Where a 50 square steel tube slides out of the mouth of a 60 square one with 2 mm walls, it needs guiding without play and without grease. Two of these parts, each serving two neighbouring faces, surround the inner tube; that makes 240 a year. Both tubes vary by a few tenths, and the outer one has a weld bead up to 0.8 high inside, in the middle of one face. Steel shim rings, 10 across and 0.4 to 1.6 thick, take up the difference, and M3 set screws come through the outer wall 9 below its mouth, 13 either side of each face's middle. A sideways push loads one face with 370 N. Lowered, a plate welded to the inner tube with a 1.5 fillet lands on top, with 2.5 kN at worst.

Acetal slides dry on painted steel, and 240 a year is few enough to mill. Each half is an L-shaped lip, 2 thick, with four tongues reaching 16 down into the 3 mm gap between the tubes. A 1 mm split between the halves lets them close on any tube within tolerance.

The tongues are 13 wide and sit 13 off the middle of each face, so the weld bead has a free lane. They are 2.3 thick, with a 0.3 deep seat on the outside where the shims are stuck with grease during assembly. With 370 N on two rings of 58 mm², the pressure is 3.2 MPa. A 3.1 hole through each seat takes the set screw, which only pegs the tongue.

The landing plate presses the lip onto the tube's wall: 2.5 kN on about 380 mm² is 6.6 MPa. The lip's inner edge is bevelled 1.8 to clear the fillet. Inner corners are relieved for tubes with tight radii.

The model, in CadQuery:

```python
"""Middle wiper."""

import cadquery as cq

OUTER, MIDDLE, INNER, TUBE_WALL = 70, 60, 50, 2  # square precision tube, EN 10305-5: size within 0.4, wall within 0.2, seam to the front with a bead of up to 0.8 inside
TUBE_ROUND = {OUTER: 3, MIDDLE: 3, INNER: 3}  # EN 10305-5: 1.5 walls at most
TUBE_ROUND_LEAST = TUBE_WALL  # what goes round a tube clears corners as tight as this
CORNER_RELIEF = 1  # milled corners round a tube run this far past their sides
GUIDE_GAP, GUIDE_INSET = (OUTER - MIDDLE) / 2 - TUBE_WALL, 12  # from the corners of the tube that is guided
SHIM_D = 10
SHIM_T = 1
SHIM_SEAT = 0.3
PAD_T = GUIDE_GAP - SHIM_T
WIPER_LIP, WIPER_INSET, WIPER_ROUND, WIPER_SPLIT, WIPER_DEPTH, WIPER_LEAD, WELD_ROOM = 2, 0.3, 3.5, 1, 16, 0.6, 1.8
TONGUE_W, TONGUE_T = 13, PAD_T + SHIM_SEAT
WIPER_SCREW_DOWN = 9


def rounded_square(size, r):
    return cq.Sketch().rect(size, size).vertices().fillet(r)


def corner_reliefs(size, r, height):
    """Clears a square window, milled with radius r, for the corners of a tube."""
    span = size - 2 * (r - CORNER_RELIEF)
    return cq.Workplane().rarray(span, span, 2, 2).circle(r).extrude(height)


def guides(size, z):
    """The places of a tube's guides, two on each face."""
    return [(y, z) for y in (GUIDE_INSET - size / 2, size / 2 - GUIDE_INSET)]


def wiper_half(size, inside):
    """Lies on two faces of the tube that it guides, whatever that tube's size; the split between two halves takes up the difference."""
    window = cq.Workplane().placeSketch(rounded_square(inside, WIPER_ROUND)).extrude(WIPER_LIP)
    side = (
        cq.Workplane()
        .box(2 * size, 2 * size, WIPER_LIP, centered=(False, True, False))
        .translate((WIPER_SPLIT / 2, 0, 0))
        .rotate((0, 0, 0), (0, 0, 1), 45)
    )
    lip = (
        cq.Workplane()
        .placeSketch(rounded_square(size - 2 * WIPER_INSET, TUBE_ROUND[size]))
        .extrude(WIPER_LIP)
        .cut(window)
        .intersect(side)
        .cut(corner_reliefs(inside, WIPER_ROUND, WIPER_LIP))
    )
    tongues = (
        cq.Workplane("YZ", origin=(inside / 2, 0, 0))
        .pushPoints(guides(inside, -WIPER_DEPTH / 2))
        .rect(TONGUE_W, WIPER_DEPTH)
        .extrude(TONGUE_T)
        .faces("<Z")
        .edges()
        .chamfer(WIPER_LEAD)
    )
    seats = cq.Workplane("YZ", origin=(inside / 2 + TONGUE_T, 0, 0)).pushPoints(guides(inside, -WIPER_SCREW_DOWN))
    tongues = (
        tongues
        .cut(seats.circle((SHIM_D + 0.2) / 2).extrude(-SHIM_SEAT))  # the shims are stuck into these with grease
        .cut(seats.circle(3.1 / 2).extrude(-TONGUE_T))
    )
    return lip.union(tongues).union(tongues.rotate((0, 0, 0), (0, 0, 1), 90))


# clears the weld under the head plate
weld_room = (
    cq.Workplane("XY", origin=(0, 0, WIPER_LIP - WELD_ROOM))
    .placeSketch(rounded_square(INNER, TUBE_ROUND_LEAST))
    .extrude(WELD_ROOM, taper=-45)
)

result = wiper_half(MIDDLE, INNER).cut(weld_room)
```
